In a measuring eyepiece, a small carriage with the reading lines is pushed sideways by a hand-turned screw. The part wanted is that screw, with whatever the fingers hold.

Distances run outward from the eyepiece's axis, with the carriage at mid-travel.
- Carriage: its flat end face is at 24 mm and moves 2.5 mm either way. Springs press it against the screw with up to 6 N.
- Fixed brass bush: M4 x 0.5 thread from 30 to 42 mm, then a plain Ø6 mm bore to its outer end at 55 mm.
- Stop collar: M3 thread, Ø4.8 x 3.3 mm, fitted from inside with thread locker once the screw is through the bush. It must meet the bush's inner end when the carriage is 2.5 mm outward.
- Fingers push sideways as they turn, and this must not shift the lines.
- Quantity: 120 a year.

Screw and knob are one piece, turned from free-cutting steel bar and blackened. There is no joint to work loose, and steel runs well in the brass bush.

The M4 x 0.5 thread is 16.5 long, so at least 11.5 of the bush's 12 stays engaged over the whole travel. Outside it, a Ø5.95 neck runs in the Ø6 bore and takes the fingers' side push off the thread. The knob starts 2.5 beyond the bush at mid-travel, which leaves room for the inward movement.

The inner tip carries an M3 thread and a short relief, so the collar seats squarely against the M4 shoulder. The tip is 3.5 long and the collar 3.3, so the steel end, not the collar, touches the carriage. The collar's outer face lies at 27.5 and meets the bush after 2.5. Turning on against this stop tends to unscrew the collar, so the thread locker must not be left out.

The knob is Ø18 x 10, with 24 milled flutes for grip.

The part in build123d (millimetres):

```python
"""Left drum: screw and knob in one. z = 0 is the inner tip, 24 mm from the eyepiece's axis at mid-travel; z runs outward."""

from build123d import *

Z = Vector(0, 0, 1)
CUT = Mode.SUBTRACT
PLAY = 0.05  # running fits, taken off the shaft
FLUTE_D, FLUTE_DEEP = 4, 0.25


def ring(radius, count, start=0):
    return [Rot(0, 0, start + k * 360 / count) * Pos(radius, 0, 0) for k in range(count)]


def boss(d, at, way, length, mode=Mode.ADD):
    add(Solid.make_cylinder(d / 2, length, Plane(origin=at, z_dir=way)), mode=mode)


def bore(d, at, way, length):
    boss(d, at, way, length, CUT)


def outline(points, plane=Plane.XY):
    """A sketch through (u, v) or (u, v, corner radius)."""
    with BuildSketch(plane) as sketch:
        Polygon(*[p[:2] for p in points], align=None)
        for u, v, r in [p for p in points if len(p) == 3]:
            fillet(sketch.vertices().sort_by_distance((u, v, 0))[0], r)
    return sketch.sketch


def turn(points, mode=Mode.ADD):
    """A closed (diameter, z) profile revolved about z."""
    add(revolve(outline([(d / 2, z) for d, z in points], Plane.XZ), Axis.Z, mode=Mode.PRIVATE), mode=mode)


def steps(start, *lands, hole=0, mode=Mode.ADD):
    """A stepped shaft or bore along z from start, each land (diameter, z of its end)."""
    points, z = [(hole, start)], start
    for d, end in lands:
        points += [(d, z), (d, end)]
        z = end
    turn(points + [(hole, z)], mode)


def flutes(d, count):
    """The axes of the grip flutes round a knob."""
    return ring((d + FLUTE_D) / 2 - FLUTE_DEEP, count)


def fluted(d, count, z0, z1):
    with Locations(flutes(d, count)):
        bore(FLUTE_D, (0, 0, z0), Z, z1 - z0)


EYE_W = 68
ROOM_W = 60
FRAME_W = 48
FRAME_TRAVEL = 2.5
DRUM_BUSH_L = 21
TIP_RELIEF = 1
LEFT_TIP = (ROOM_W - FRAME_W) / 2 - FRAME_TRAVEL
LEFT_NECK = (EYE_W - FRAME_W) / 2 + DRUM_BUSH_L + FRAME_TRAVEL
LEFT_GRIP = (18, 24, LEFT_NECK, LEFT_NECK + 10)
LEFT_THREAD_END = 20
LEFT_NECK_D = 6

grip_d, count, neck, end = LEFT_GRIP
with BuildPart() as drum:
    steps(0, (3, LEFT_TIP - TIP_RELIEF), (2.3, LEFT_TIP), (4, LEFT_THREAD_END), (3.3, LEFT_THREAD_END + 1), (LEFT_NECK_D - PLAY, neck), (grip_d, end))
    chamfer(drum.edges().sort_by(Axis.Z)[-1], 1)
    fluted(*LEFT_GRIP)

result = drum.part
```
